The motor controller of a spraying drone lies in a tunnel through the aluminium motor mount. The tunnel's inner end is open and must be shut against spray and dirt.
- Opening: 36 mm wide, 19.5 mm high, corners of 1 mm radius, same section all along.
- The tunnel's wall is plain; there is nothing to screw or hook into.
- Measured from the end face, a wire grommet begins 7.3 mm inside and must not be touched.
- Nothing passes through the closure.
- It stays in under vibration, rain and washing, and comes out by hand when the controller is changed.
- 1,200 a year, at very low cost.

With a plain wall to hold on to, the closure has to grip by its own squeeze, which calls for rubber. EPDM stands weather and water-based spray.

The outline is the tunnel's, 0.5 mm larger all round: 37 x 20.5 mm with 1.5 mm corners. That squeezes the plug by about 3 % across and 5 % in height, so it presses on all four walls and can still be pushed in by thumb.

I make it 10 mm thick, and it is pushed in by 5 mm. It then ends 2.3 mm short of the grommet. Because the section is constant, it can be cut from sheet with a steel-rule die, which costs far less than a rubber mould.

The other 5 mm stands out to be pinched. A plug only 5 mm thick would grip as well, but flush and smooth it would give fingers nothing to pull, so it wouldn't come out by hand. The plug must not be pushed in flush, where it would reach the grommet.

The part in CadQuery (millimetres):

```python
"""Tunnel plug.

z = 0 is level with the mount's end face, and z runs into the tunnel. x lies across the tunnel; y is the height above the axis of the arm's tube, so the plug lies off the origin.
"""

import cadquery as cq

DECK_Z = 48
DECK_T = 4
TUNNEL_W = 36
TUNNEL_Z = 24.5
TUNNEL_R = 1
PLUG_T, PLUG_SQUEEZE = 10, 0.5
PLUG_OUT = 5  # stands out of the tunnel, to be pinched


def tunnel_section(squeeze=0):
    """The tunnel's section, in x and y, made larger all round by the squeeze."""
    return (
        cq.Sketch()
        .push([(0, (TUNNEL_Z + DECK_Z - DECK_T) / 2)])
        .rect(TUNNEL_W + 2 * squeeze, DECK_Z - DECK_T - TUNNEL_Z + 2 * squeeze)
        .reset()
        .vertices()
        .fillet(TUNNEL_R + squeeze)
        .reset()
    )


plug = (
    cq.Workplane("XY")
    .workplane(offset=-PLUG_OUT)
    .placeSketch(tunnel_section(PLUG_SQUEEZE))
    .extrude(PLUG_T)
)

result = plug
```
